A weighing deck for ladles has cross girders made of two upright webs, each 20 thick and 300 apart inside, with 250 between the deck plate above and the flange below. The beams that carry the ladle are welded to the outside of one web only, and at an off-centre crane landing one of them brings up to 183 kN. What is wanted is the cross member inside the girder that shares this load with the second web; the same member also closes the girder beside its supports. The plate above can reach 110 °C. The yearly need is 100.

If the two webs are to share evenly, half the beam's load, 92 kN, has to cross the girder. A full-depth diaphragm does that in shear and also holds the webs upright.

It is a laser-cut rectangle of S355, 300 × 250, welded to both webs. The upper corners are cut 25, because the long welds between webs and deck plate run through there, and the lower ones are cut alike, so that either long edge can go up. That leaves 200 of edge on each web, and 92 kN on 200 × 20 is 23 MPa of shear. Carrying the load across 300 also bends the plate, at worst with 92 kN × 300 = 27.6 kN m at one web. On 20 × 200² / 6 = 133 000 mm³ that is 207 MPa, against a yield of 345 MPa for S355 at this thickness.

At 20 thick it nests on the same plate as the webs, so 100 small pieces a year come out of what is left between the large ones. It has no holes, so it can go in either way round. At 110 °C the steel keeps nearly all its strength.

CAD program (FreeCAD, mm):

```python
"""Deck rib, drawn lying flat. Its y is the height in the car: the flange's upper face is at 760, and the deck plate's underside at 1010."""

import FreeCAD as App
import Part
from FreeCAD import Vector

PLATFORM = 1000
TREAD_D = 600
WHEEL_D = 660
RAIL_Z = (WHEEL_D - TREAD_D) / 2
HEAVY_T = 20
SNIPE = 25  # cut corner that clears a weld
DECK_Z0 = 740
DECK_Z = RAIL_Z + PLATFORM
DECK_Z1, GRID_Z0 = DECK_Z - HEAVY_T, DECK_Z0 + HEAVY_T
SADDLE_SIZE = (300, 140, 50)


def sniped(x0, x1, y0, y1):
    """A rectangle with its corners cut, as a face in the XY plane."""
    points = [(x0 + SNIPE, y0), (x1 - SNIPE, y0), (x1, y0 + SNIPE), (x1, y1 - SNIPE), (x1 - SNIPE, y1), (x0 + SNIPE, y1), (x0, y1 - SNIPE), (x0, y0 + SNIPE)]
    return Part.Face(Part.makePolygon([Vector(x, y, 0) for x, y in points + points[:1]]))


rib = sniped(-SADDLE_SIZE[0] / 2, SADDLE_SIZE[0] / 2, GRID_Z0, DECK_Z1).extrude(Vector(0, 0, HEAVY_T))

result = rib
Part.show(result)
```
